A short link carries push and pull from a lever above the little finger to a soft ring worn on it. Its two pins are 4 mm thick, parallel, and 20.5 mm apart. At the lever it swings in a gap 4 mm wide, with a wall 5.2 mm above the pin's centre. At the ring it sits in a fork 3.6 mm wide, whose floor is 5 mm below the pin's centre. In a normal grasp it carries 5 N, and 60 N if the finger jams at the drive's full thrust. One goes into each of 30 units a year.

At these loads a flat PLA print is enough. It lies on the bed, so its layers run along the pull. A thickness of 3.2 mm leaves 0.4 mm each side at the lever and 0.2 mm in the ring's fork.

The eyes are 9 mm wide, 0.7 mm clear of the wall above and 0.5 mm clear of the fork's floor. Their 4.2 mm holes turn freely on the pins and have a small lead-in. Between the eyes the rod narrows to 4 mm, its weakest section: 60 / (4 × 3.2) = 4.7 MPa. Fillets of 2 mm take the corners out of that neck.

CAD program (FreeCAD, mm):

```python
"""Proximal rod. It hangs from the origin toward -z."""

import math
import FreeCAD as App
import Part
from FreeCAD import Vector

PIN_HOLE = 4.2
LEAD_IN = 0.3
PROXIMAL_L = 20.5
ROD_T = 3.2
ROD_W = 4
EYE_D = 9
EYE_LONG = 4
EYE_BLEND = 2


def rims(part, d):
    """The round edges of that diameter."""
    return [edge for edge in part.Edges
            if isinstance(edge.Curve, Part.Circle) and math.isclose(edge.Curve.Radius, d / 2, abs_tol=0.001)]


def eye(z):
    """A long eye, centred at that height."""
    r = EYE_D / 2
    y = -ROD_T / 2
    top = z + EYE_LONG / 2
    bottom = z - EYE_LONG / 2
    outline = Part.Wire([
        Part.Arc(Vector(r, y, top), Vector(0, y, top + r), Vector(-r, y, top)).toShape(),
        Part.LineSegment(Vector(-r, y, top), Vector(-r, y, bottom)).toShape(),
        Part.Arc(Vector(-r, y, bottom), Vector(0, y, bottom - r), Vector(r, y, bottom)).toShape(),
        Part.LineSegment(Vector(r, y, bottom), Vector(r, y, top)).toShape(),
    ])
    return Part.Face(outline).extrude(Vector(0, ROD_T, 0))


length = PROXIMAL_L

rod = Part.makeBox(ROD_W, ROD_T, length, Vector(-ROD_W / 2, -ROD_T / 2, -length))
rod = rod.multiFuse([eye(-EYE_LONG / 2), eye(EYE_LONG / 2 - length)]).removeSplitter()

# The corners where the eyes meet the sides of the rod
corners = [e for e in rod.Edges
           if math.isclose(abs(e.CenterOfMass.x), ROD_W / 2, abs_tol=0.001) and abs(e.CenterOfMass.y) < 0.001]
rod = rod.makeFillet(EYE_BLEND, corners)

for z in (0, -length):
    rod = rod.cut(Part.makeCylinder(PIN_HOLE / 2, ROD_T + 2, Vector(0, -ROD_T / 2 - 1, z), Vector(0, 1, 0)))
rod = rod.makeChamfer(LEAD_IN, rims(rod, PIN_HOLE))

result = rod
Part.show(result)
```
